Design the shaft for a quadcopter's outrunner motor. Heights are from the underside of the lower bearing.

Two ball bearings with 4 mm bores sit at 0 to 4 and 26 to 30 mm. The rotating bell grips the shaft from 30.6 to 37 mm, in a 3.96 mm bore. Above it a propeller adapter has a 4 mm socket whose floor is at 39.5 mm. Below the motor there is a 7.8 mm hole in a 1 mm wall, with 8 mm of free depth behind it.

The propeller pulls the rotor up with 14.5 N, which must be held below the lower bearing. A rough landing can put 10 N sideways at 45 mm. Torque does not pass through the shaft. It turns at up to 11,400 rpm in dusty air. For service, the bell with its shaft must come out by hand. Quantity: 2,000 a year.

Removal by hand decides the fits. The shaft is ground to 3.99 mm from end to end. It slides through both bearings with about 0.01 mm of play, so no pressing force ever crosses their balls. The same diameter is 0.03 mm over the bell's bore, and there it is a press fit.

Hardened shaft steel keeps the sliding surface from wearing. Bending is mild: 10 N × 17 mm beyond the upper bearing, on 6.2 mm³, is 27 MPa.

The shaft runs from −2 to 39.5 mm, so its top stops on the adapter's floor when it is pressed in. Just below the lower bearing is a groove 0.65 mm wide and 3.2 mm in diameter, for a standard E-clip that holds the thrust. Its shoulder sees 14.5 N on 4.5 mm², about 3 MPa. The end below it reaches 1 mm past the wall. Chamfers of 0.3 mm lead both ends in.

The part in CadQuery (millimetres):

```python
"""Motor shaft."""

import cadquery as cq

BEARING = (4, 9, 4)
BOND = 0.05
SHAFT_BORE, SHAFT_PLAY = BEARING[0], 0.01  # the oiled shaft slides through both bearings by hand, so no pressing force crosses their balls
SHAFT_D, SHAFT_LOW, SHAFT_TOP = SHAFT_BORE - SHAFT_PLAY, -2, 39.5
CLIP_GROOVE = 3.2
CLIP_T = 0.6
EDGE = 0.3  # lead-in chamfers


def half_section(*points):
    """Radius and height of each corner of a round piece."""
    return cq.Workplane("XZ").polyline(points).close()


r, groove = SHAFT_D / 2, -CLIP_T - BOND
shaft = half_section((0, SHAFT_LOW), (r - EDGE, SHAFT_LOW), (r, SHAFT_LOW + EDGE), (r, groove), (CLIP_GROOVE / 2, groove), (CLIP_GROOVE / 2, 0),
                     (r, 0), (r, SHAFT_TOP - EDGE), (r - EDGE, SHAFT_TOP), (0, SHAFT_TOP)).revolve(360, (0, 0, 0), (0, 1, 0))

result = shaft
```
